Two wooden handles on a hand plane are each clamped to the body by a threaded steel rod. This part is the nut on top of the rod, and it can be seen.

Measure from the wooden shoulder on which it seats. The rod is No. 12-24 (5.49 mm, pitch 1.058 mm) and reaches 8 mm above the shoulder. The nut sits in a counterbore 11.1 mm across, and must not rise more than 16.5 mm above the shoulder. The hole below the shoulder is 6.8 mm in the rear handle and 7.9 mm in the front one. The rear rod pulls with up to 330 N; the front one pulls less. Beech takes 7 MPa across the grain.

Owners undo it from above with a flat screwdriver. Hands are damp. Each plane takes two, so 40,000 a year.

Brass C360 suits a visible nut in damp hands, and it turns, taps and slots quickly from bar.

At 10.8 mm across, the nut has 0.15 mm of play a side in its counterbore. On the rear handle it bears on a ring from 6.8 to 10.8 mm, 55 mm² in all, so 330 N gives 6 MPa. That is under the limit, but not by much, which is why the nut nearly fills the hole.

It is 16 mm high and stays below the rim. The thread is blind and 10.5 mm deep, so the rod's 8 mm never reach its end, and the top stays closed for a screwdriver slot 1.2 mm wide and 1.5 mm deep. A waist of 8.5 mm runs from 3 to 10 mm up and leaves 1.5 mm of brass around the thread. The top edge has a 0.4 mm chamfer.

CAD program (CadQuery, mm):

```python
"""Barrel nut."""

from math import radians, tan
import cadquery as cq

ROD_THREAD = (5.486, 1.058)
NUT_D = 10.8
NUT_H = 16
NUT_WAIST_D = 8.5
NUT_WAIST_Z = 3
NUT_WAIST_L = 7
NUT_DEPTH = 10.5
SLOT = (1.2, 1.5)


def tap_drill(thread, depth):
    """Diameter and full depth of the drilled hole under a blind thread."""
    return round(thread[0] - thread[1], 1), round(depth + 1.8 * thread[1], 1)


def tapped_hole(thread, depth):
    core, drilled = tap_drill(thread, depth)
    return (
        cq.Workplane("XZ")
        .polyline([
            (0, 0),
            (thread[0] / 2, 0),
            (thread[0] / 2, depth),
            (core / 2, depth),
            (core / 2, drilled),
            (0, drilled + core / 2 * tan(radians(20))),
        ])
        .close()
        .revolve(360, (0, 0), (0, 1))
    )


def cut_slot(top, size=SLOT):
    """The screwdriver's slot."""
    width, depth = size
    return (
        cq.Workplane("XY", origin=(0, 0, top - depth))
        .box(20, width, 2 * depth, centered=(True, True, False))
    )


waist = (
    cq.Workplane("XY", origin=(0, 0, NUT_WAIST_Z))
    .circle(NUT_D)
    .circle(NUT_WAIST_D / 2)
    .extrude(NUT_WAIST_L)
)

nut = (
    cq.Workplane("XY")
    .circle(NUT_D / 2)
    .extrude(NUT_H)
    .faces(">Z")
    .edges()
    .chamfer(0.4)
    .cut(waist)
    .cut(tapped_hole(ROD_THREAD, NUT_DEPTH))
    .cut(cut_slot(NUT_H))
)

result = nut
```
